We need a white cover that rounds off both ends of a robot's beam, 600 pieces a year. It sits against a flat steel plate 160 mm wide and 105 mm high, its corners rounded to 3 mm, and should match that outline. Two ribs, 10 mm thick, are glued inside it and take the screws from the plate's side; measured from the plate's middle they stand 5 mm to one side and 30 mm to the other. It carries no load beyond a knock from a hand or a tool, in a warm moulding shop. Everyone sees it, so the surface must be glossy and free of screws.

A visible shell without load, at 600 a year, suits vacuum forming: one simple tool and gloss white ABS sheet that needs no paint. An injection mould would cost too much for this number.

The shape follows what sheet will do. The front is one large curve, 57 mm deep on a 105 mm height, so the sheet stretches moderately and ends near 3.1 mm. The two flat sides lean in by 4 degrees to release from the tool, and their edges are rounded to 7 mm, since sharp ones would thin out. They run down to the rim, where the plate's corners, if left at 3 mm, would stand (7 - 3) x 0.414 = 1.7 mm outside the cover. Edges of 3 mm on the cover are no cure, since a wall of 3.1 mm would have no radius left inside. So I ask the plate's designer to round its corners to 7 mm as well, at both ends of the beam; the cover is drawn to that outline.

A trimmed rim is never quite straight. I cut it 0.4 mm short of the plate, so that the glued ribs seat the cap and the rim does not rock on high spots. With the ribs inside, no screw shows.

CAD program (FreeCAD, mm):

```python
"""End cap."""

import math
import FreeCAD as App
import Part
from FreeCAD import Vector

BEAM_W = 160
CAP_R = 52.5
CAP_DEEP = 57
CAP_DRAFT = 4
CAP_EDGE = 7  # asked of the plate's corners too
COVER_WALL = 3.1
RIM_GAP = 0.4


def cap_profile(inset, y):
    """The round end of the beam seen from the front, closed by its rim on x = 0."""
    low = Vector(CAP_DEEP - CAP_R + 4, y, inset - CAP_R + 0.5)
    high = Vector(CAP_DEEP - CAP_R + 4, y, CAP_R - 0.5 - inset)
    arc = Part.Arc(low, Vector(CAP_DEEP - inset, y, 0), high).toShape()
    rim = Part.makePolygon([high, Vector(0, y, CAP_R - inset), Vector(0, y, inset - CAP_R), low])
    return Part.Face(Part.Wire([arc] + rim.Edges))


def cap_body(inset):
    half, lean = BEAM_W / 2 - inset, math.tan(math.radians(CAP_DRAFT))
    body = cap_profile(inset, -half).extrude(Vector(0, 2 * half, 0))
    z = -(CAP_R + 1)
    plan = Part.Face(Part.makePolygon([
        Vector(0, -half, z),
        Vector(CAP_DEEP + 1, lean * (CAP_DEEP + 1) - half, z),
        Vector(CAP_DEEP + 1, half - lean * (CAP_DEEP + 1), z),
        Vector(0, half, z),
        Vector(0, -half, z),
    ]))
    body = body.common(plan.extrude(Vector(0, 0, 2 * (CAP_R + 1)))).removeSplitter()
    edges = [e for e in body.Edges if e.CenterOfMass.x > 0.1 and abs(e.CenterOfMass.y) > half / 2]
    return body.makeFillet(CAP_EDGE - inset, edges)


cap = cap_body(0).cut(cap_body(COVER_WALL))
front = Part.makeBox(CAP_DEEP + 1, BEAM_W + 2, 2 * (CAP_R + 1), Vector(RIM_GAP, -BEAM_W / 2 - 1, -CAP_R - 1))

result = cap.common(front).removeSplitter()
Part.show(result)
```
